Inside a drone's body, this part carries one arm from its joint into the frame. Distances run inward along the arm from the joint. A socket bored 45.1 mm takes the part from 40 to 68 mm; then come two 1.5 mm walls of a box, also bored 45.1 mm, with outer faces at 139 and 199 mm. A row of plugs ends the room at 220 mm. The motor, 481 mm outward, lifts with up to 103 N square to the arm. Two 3.5 mm power leads and up to three more leads, none thicker, run through the middle. One arm in six also has a mast lead that leaves upward, crossing the surface at 62 mm and leaning 21° outward in a 6 mm passage, and an antenna jack with a 6.35 mm thread that leaves downward at 49 mm. Any copy must fit any arm. The yearly need is 300.

Leads inside and bending outside call for a tube. I use drawn 6061-T6, 45 mm across with a 1.5 mm wall, sawn to 164 mm. It starts against the socket's shoulder at 40 mm and ends at 204 mm, 5 mm past the inner wall of the box.

The largest moment is at the box's outer wall: 103 N x 620 mm = 64 N m. The section modulus is 2,160 mm³, so the stress is 30 MPa. The outer wall of the box takes about 1.2 kN, which over 45 x 1.5 mm is 18 MPa of bearing. The 0.1 mm of play on the diameter leaves room for adhesive at both ends only if the tube is no larger than 45.0 mm. Drawn tube of this size can be 0.1 mm over, and more where it is out of round, so each piece must pass through a 45.0 mm ring gauge, and one that sticks is skimmed until it does.

Every copy gets the 6 mm lead hole and the 6.5 mm jack hole, so there is one part number and any spar fits any arm. Both holes lie within the 28 mm overlap with the socket, where a second wall backs the tube, and over 70 mm from the section with the highest moment. Sharp edges where leads pass could chafe through the insulation in flight, so the inner end and the lead hole have their edges rounded by 0.5 mm.

The model, in CadQuery:

```python
"""Spar. z = 0 is its inner end, 204 mm inward from the joint; z runs outward along the arm, and +x is down."""

import math
import cadquery as cq

DIHEDRAL = 6
STUB_D = 54
WHIP_X = -49
MAST_X = -60
SMA_HOLE = 6.5
MAST_LEAD_HOLE = 6
SPAR_D = 45
SPAR_WALL = 1.5
SPAR_L = 164
SPAR_START = -40
LEAD_EDGE = 0.5  # rounding of the edges that leads pass
MAST_RAKE = 15


def bore(plane, d, depth, back=0.0):
    """A hole along the plane's -z, begun `back` above it."""
    return cq.Workplane(plane).workplane(offset=back).circle(d / 2).extrude(-(depth + back))


def plain_tube(d, wall, length):
    return cq.Workplane("XY").circle(d / 2).circle(d / 2 - wall).extrude(length)


JOINT_Z = SPAR_L - SPAR_START
LEAN = math.radians(MAST_RAKE + DIHEDRAL)

# where the mast's lead passes the spar's wall
MAST_ROOT = cq.Plane(
    origin=(-SPAR_D / 2, 0, JOINT_Z + MAST_X - (STUB_D - SPAR_D) / 2 * math.tan(LEAN)),
    xDir=(math.sin(LEAN), 0, math.cos(LEAN)),
    normal=(-math.cos(LEAN), 0, math.sin(LEAN)),
)
WHIP_JACK = cq.Plane(origin=(SPAR_D / 2, 0, JOINT_Z + WHIP_X), xDir=(0, 0, 1), normal=(1, 0, 0))

# Holes for the mast's lead and the whip's jack. Every spar has them, so that each fits any arm.
SPAR_DRILLING = [(MAST_ROOT, MAST_LEAD_HOLE, 7), (WHIP_JACK, SMA_HOLE, 7)]

spar = plain_tube(SPAR_D, SPAR_WALL, SPAR_L)
for plane, d, depth in SPAR_DRILLING:
    spar = spar.cut(bore(plane, d, depth, back=2))

lead_hole = spar.edges().filter(lambda e: e.geomType() == "BSPLINE" and e.Center().x < 0)  # the upper of the two holes
inner_end = spar.faces("<Z").edges()
spar = spar.newObject(inner_end.vals() + lead_hole.vals()).fillet(LEAD_EDGE)

result = spar
```
